- One of a pair that carries the crane hook's cross bolt on a glass lifter; 400 a year.
- Datum: hub axis; y up, depth from the glass.
- Each plate lies flat on one side of a 63.5 mm square steel bar, on two M12 bolts.
- The M16 hook bolt must be held in either of two places, changed on site with the same plates and bolts:
  - at depth 170, y 628, with bar holes at (198.25, 452) and (198.25, 533);
  - at depth 65.6, y 566.8, with bar holes at (215.25, 470) and (181.25, 515).
- Worst load: in the second place, a pull of 7 kN on the pair, passing 121 mm from the upper bolt. Twice that in proof.
- Outdoors, scraped by the hook.

The eye is the same 178 mm from the lower bar hole in both places, so one plate can serve both: it turns 48° about that hole, and needs only a second bolt hole for the new angle. That makes three 12.5 mm bolt holes and a 16.5 mm eye.

I cut it by laser from 7.94 mm S355 and zinc-plate it, since paint wouldn't last under a hook. The outline keeps 22 mm round the triangle of eye, lower hole and middle hole, which leaves 13.7 mm of metal beyond the eye.

In the second place the pull bends the plates at the middle hole: 7 kN x 121 mm = 847 N m, half for each. There the plate is 63 mm wide, and with the hole taken out its section modulus is 4,560 mm³. That gives 93 MPa, and 186 in proof, just over half the yield.

The part in FreeCAD (millimetres):

```python
"""Hook plate. Bolted upright through its lower and upper holes, or cranked through its lower and middle ones."""

import FreeCAD as App
import Part
from FreeCAD import Vector

SIDES = (1, -1)
PLATE_8 = 7.94
TUBE = 63.5
BAR_FRONT = 230
BAR_MID = BAR_FRONT - TUBE / 2
BAR_BOLTS = (533, 452)
BAR_BOLT_HOLE = 12.5
HOOK_DEPTH = 170
HOOK_Y = 628
HOOK_HOLE = 16.5
HOOK_PLATE_R = 22
HOOK_CRANK, CRANK_ASIDE, CRANK_Y = 48, 17, (470, 515)  # the upright plates cover these holes in the bar
CRANK_BOLTS = [Vector(BAR_MID + s * CRANK_ASIDE, y, 0) for s, y in zip(SIDES, CRANK_Y)]

eye, (upper, lower) = Vector(HOOK_DEPTH, HOOK_Y, 0), [Vector(BAR_MID, y, 0) for y in BAR_BOLTS]
middle = lower + App.Rotation(Vector(0, 0, 1), -HOOK_CRANK).multVec(CRANK_BOLTS[1] - CRANK_BOLTS[0])

outline = Part.Face(Part.makePolygon([eye, lower, middle, eye]))
plate = outline.makeOffset2D(HOOK_PLATE_R).extrude(Vector(0, 0, PLATE_8))
plate = plate.cut(Part.makeCylinder(HOOK_HOLE / 2, PLATE_8, eye))
for bolt in (lower, middle, upper):
    plate = plate.cut(Part.makeCylinder(BAR_BOLT_HOLE / 2, PLATE_8, bolt))

result = plate
Part.show(result)
```
